- The floor that a 330 mm, 0.4 kg ball rolls on in a bench intake rig. One is needed.
- Datum: centre line of the mouth, y rearward from the front posts.
- It lies on pads at y 0, 159 and 318 mm, at x 0 and ±195 mm. All pad tops are level, and the outer pads accept 3.9 mm screws.
- The frame leaves 479 mm of clear width, but only 459 mm between two screw heads at y 159 mm.
- A roller across the mouth has its rear face at y −160 mm and must be able to move 10 mm closer.
- A gripping roller above y −26 mm presses the ball down: 84 N in all there, on a soft patch about 100 mm wide, about 70 N with the ball at y −60 mm, and about 25 N with the ball at y −104 mm. That is on a floor that stays flat; the ball gives 1 mm for every 3.2 N.
- Users need to see whether the ball runs straight.

A flat sheet is enough, so I cut it from 3 mm MDF on the laser: outline, holes and markings in one job, with no tooling for a single piece.

It is 422 mm wide, inside the 479 mm frame and the 459 mm between the screw heads, and 625 mm long. The lip is at y −150 mm, which leaves exactly the 10 mm the mouth roller wants. The rear edge is at y 475 mm. Six 4.5 mm holes over the outer pads clear the screws. The middle pads only support, so no screw head lies in the ball's path.

Stress is highest at the front pads, with the ball about 60 mm ahead of them. Over a strip as wide as the 100 mm patch, 70 N there would make 4,200 / 150 = 28 MPa, against 2,184 / 150 = 15 MPa from 84 N at 26 mm and 2,600 / 150 = 17 MPa from 25 N at 104 mm. But the board yields: even if its whole width resists, it bends by 60² × (60 + 159) / (3 × 3,000 × 950) = 0.09 mm/N. With 4 N of the load being the ball's weight, that leaves (70 − 4) / (1 + 3.2 × 0.09) + 4 = 55 N, and 3,300 / 150 = 22 MPa. Thin MDF bears 23 MPa at the least, so it holds, with little to spare. The lip is springy: 25 N at 104 mm bends it by several millimetres. A line 0.9 mm wide and 0.3 mm deep marks the centre.

CAD program (build123d, mm):

```python
"""Pan."""

from build123d import *

OCTAGON = 28.6
HALF = OCTAGON / 2
GRIP = 38.1  # length of pipe in a socket or channel
REACH = HALF + GRIP  # from the channel's axis to the socket's mouth
CLIP_LENGTH = 12.7
WIDTH = 508  # between the posts' axes
DEPTH = 318
SIDE = WIDTH / 2
BEARER_Y = (0, DEPTH / 2, DEPTH)
BOARD = 3
PAN_WIDTH = 422
PAN_LENGTH = 625
PAN_LIP = 150  # ahead of the front posts
PAN_SCREW_X = SIDE - REACH - CLIP_LENGTH / 2  # over the outer floor clips, which butt against the sockets
PAN_SCREWS = [(s * PAN_SCREW_X, y) for y in BEARER_Y for s in (-1, 1)]
SCORE_WIDTH = 0.9
SCORE_DEPTH = 0.3
BOARD_HOLE_D = 4.5

with BuildPart() as pan:
    with BuildSketch():
        with Locations((0, -PAN_LIP)):
            Rectangle(PAN_WIDTH, PAN_LENGTH, align=(Align.CENTER, Align.MIN))
        with Locations(*PAN_SCREWS):
            Circle(BOARD_HOLE_D / 2, mode=Mode.SUBTRACT)
    extrude(amount=BOARD)
    with Locations((0, -PAN_LIP, BOARD)):  # scored centre line
        Box(SCORE_WIDTH, PAN_LENGTH, SCORE_DEPTH, align=(Align.CENTER, Align.MIN, Align.MAX), mode=Mode.SUBTRACT)

result = pan.part
```
